The tool motor on top of our robot needs a cover that also carries its cooling fan. Take the motor's axis and the flange's top face as datum, with y to the rear.

- The motor is 60 mm square and ends 115 mm up. Its plugs stand out to y 46.
- Cables rise through a Ø20 hole at y 72.
- The fan is 50 × 50 × 10 mm, centred at y 56, with fixing holes 40 mm apart for countersunk 5 mm thread-forming screws. It blows down and must clear the plugs, which end 108.5 mm up.
- Three M4 threads in the flange, 77 mm from the axis: one to the front, the others 120° on.
- The cap passes up through an opening of 84 mm radius, with a slot 76 mm wide to the rear.

Indoor air up to 35 °C, carton dust, no load but handling. 200 a year.

The motor and the opening suggest a round cap, Ø140, with a bulge to the rear for plugs, cables and fan. The bulge narrows as it runs back, so that it fits the 76 mm slot. A height of 125 mm leaves 7.5 mm over the motor and puts the fan's underside 4 mm above the plugs.

I mould it in ABS. Sheet formed into a hollow mould would have to stretch from an opening of about 170 cm² to about 740 cm², so 3 mm sheet would thin to some 0.7 mm. Moulding keeps the wall at 2.5 mm. The sides have 1° of draft and the top edge a 4 mm radius.

Three ears, 3 mm thick, take the M4 screws and end 83 mm from the axis, just inside the opening. The top has 5 mm slots over the fan and a second group towards the front, where the warm air leaves. The fan's screw holes are countersunk.

The model, in build123d:

```python
"""Top cap. Covers the tool motor; its bulge takes the motor's plugs and its fan."""

import math
from build123d import *

ARM_AZIMUTHS = (-90, 30, 150)
CLEAR = {3: 3.4, 4: 4.5, 5: 5.5, 6: 6.6, 8: 9, 10: 11, 12: 13.5}
CAP_R, CAP_HEIGHT, CAP_EDGE, CAP_WALL, CAP_CORNER = 70, 125, 4, 2.5, 10
CAP_DRAFT = 1
CAP_BULGE = [(51, 46), (29, 89)]
CAP_SCREW_R, CAP_EAR, CAP_SEAT = 77, 12, 3
CAP_FAN = dict(at=(0, 56), size=50, thick=10, pitch=40)
FAN_RIM = 2
FAN_SCREW = 5
FAN_SCREW_HEAD = 7.5
VENT, VENT_PITCH, VENT_SPINE = 5, 8, 6
CAP_OUTLET = dict(at=(0, -30), length=34, columns=2, rows=5)


def sin(a):
    return math.sin(math.radians(a))


def cos(a):
    return math.cos(math.radians(a))


def turn(point, a):
    return (point[0] * cos(a) - point[1] * sin(a), point[0] * sin(a) + point[1] * cos(a))


def thrice(points):
    """The given points, turned about the axis to each of the three ears."""
    return [turn(p, a) for a in ARM_AZIMUTHS for p in points]


def half_section(points):
    """A closed outline of (radius, z) points, to be revolved about Z."""
    return Face(Wire.make_polygon([(r, 0, z) for r, z in points]))


def revolved(points):
    return Solid.revolve(half_section(points), 360, Axis.Z)


def through(d, depth):
    return revolved([(0, 0), (d / 2, 0), (d / 2, -depth), (0, -depth)])


def holes(tool, points, z=0, plane=Plane.XY):
    """Cuts the tool from the part being built, at each point of the plane."""
    add([plane.location * Pos(x, y, z) * tool for x, y in points], mode=Mode.SUBTRACT)


CAP_SCREWS = thrice([(CAP_SCREW_R, 0)])


def fan_slots(fan):
    """The grille over a fan, as (x, y, length) of each slot: two in a row, with a spine between them."""
    (x, y), r = fan["at"], fan["size"] / 2 - FAN_RIM
    rows = int((2 * r - VENT) / VENT_PITCH)
    offsets = [(k - (rows - 1) / 2) * VENT_PITCH for k in range(rows)]
    lengths = [int(math.sqrt((r - VENT / 2) ** 2 - dy * dy) + (VENT - VENT_SPINE) / 2) for dy in offsets]
    return [(x + side * (VENT_SPINE + length) / 2, y + dy, length) for dy, length in zip(offsets, lengths) for side in (-1, 1)]


def outlet_slots(at, length, columns, rows):
    return [(at[0] + p.position.X, at[1] + p.position.Y, length) for p in GridLocations(length + VENT_SPINE, VENT_PITCH, columns, rows).local_locations]


def fan_screws(fan):
    return [(fan["at"][0] + i * fan["pitch"] / 2, fan["at"][1] + j * fan["pitch"] / 2) for i in (-1, 1) for j in (-1, 1)]


CAP_VENTS = fan_slots(CAP_FAN) + outlet_slots(**CAP_OUTLET)


def vented(slots, fan, top, wall):
    """Cuts a cover's slots, and the countersunk holes of its fan."""
    with BuildSketch(Plane.XY.offset(top)) as grille:
        for x, y, length in slots:
            with Locations((x, y)):
                SlotOverall(length, VENT)
    extrude(grille.sketch, amount=-wall, mode=Mode.SUBTRACT)
    r, rim = CLEAR[FAN_SCREW] / 2, FAN_SCREW_HEAD / 2
    holes(revolved([(0, 0), (rim, 0), (r, r - rim), (r, -wall), (0, -wall)]), fan_screws(fan), top)


def cap_body(inset=0):
    with BuildSketch() as plan:
        Circle(CAP_R)
        Polygon((0, 0), *CAP_BULGE, *((-x, y) for x, y in CAP_BULGE[::-1]), align=None)
        fillet([v for v in plan.vertices() if v.Y > 0], CAP_CORNER)
        offset(amount=-inset)
    with BuildPart() as body:
        extrude(plan.sketch, amount=CAP_HEIGHT - inset, taper=CAP_DRAFT)
        fillet(body.edges().group_by(Axis.Z)[-1], CAP_EDGE - inset)
    return body.part


with BuildPart() as cap:
    add(cap_body())
    with BuildSketch():
        with PolarLocations(CAP_SCREW_R - CAP_EAR / 2, 3, ARM_AZIMUTHS[0]):
            RectangleRounded(2 * CAP_EAR, CAP_EAR, CAP_EAR / 3)
    extrude(amount=CAP_SEAT, taper=2 * CAP_DRAFT)
    add(cap_body(CAP_WALL), mode=Mode.SUBTRACT)
    holes(through(CLEAR[4], CAP_SEAT), CAP_SCREWS, CAP_SEAT)
    vented(CAP_VENTS, CAP_FAN, CAP_HEIGHT, CAP_WALL)

result = cap.part
```
